Before connecting the hoses of a new hydraulic motor, the fitter has to read a warning. It comes on a loose tag tied to the motor's flange, and he cuts it off afterwards.

- Print area: at least 70 cm² on a face.
- Held by one nylon cable tie, 2.5 mm wide and 1 mm thick. The tie loops through a hole in the flange and through the tag.
- The tag lies against painted castings with edges and bosses, and must give way without cracking or scratching the paint.
- It must stand out against grey paint.
- Wind on an open truck at 90 km/h must not tear it off.
- Rain, wash water and traces of mineral oil during storage.
- 3,000 a year.

I cut the tag from red polypropylene sheet, 0.5 mm thick. Rain and wash water would soften card, but not this. The thin sheet bends over the castings and does not scratch their paint, and red shows up against grey.

It measures 113 x 75 mm, which gives about 84 cm² a face for the 70 cm² of print.

A 4 mm eye near one short edge takes the 2.5 x 1 mm tie with room to thread it by hand. Between eye and edge 2.5 mm of sheet remains. At 25 m/s the wind presses with about 375 Pa, or 3.2 N on the whole tag. Spread over two tear lines of 2.5 x 0.5 mm, that is 1.3 MPa, which the plastic carries easily. Near the other short edge there is a 7 mm square window with rounded corners.

The outline, eye and window are all cuts through one flat sheet, so a steel-rule die makes them in a single stroke. Such a die is cheap enough for 3,000 tags a year.

CAD program (OpenSCAD, mm):

```openscad
// Warning tag.

$fn = 96;

tag_size = [113, 75];
tag_thick = 0.5;
tag_eye = [-52, -7];
eye_d = 4;
tag_window = [49, -18];
window_size = [7, 7];
window_corner = 2;

module rounded_rectangle(size, r) {
    offset(r = r)
        offset(delta = -r)
            square(size, center = true);
}

module tag() {
    linear_extrude(height = tag_thick)
        difference() {
            square(tag_size, center = true);
            translate(tag_eye)
                circle(d = eye_d);
            translate(tag_window)
                rounded_rectangle(window_size, window_corner);
        }
}

tag();
```
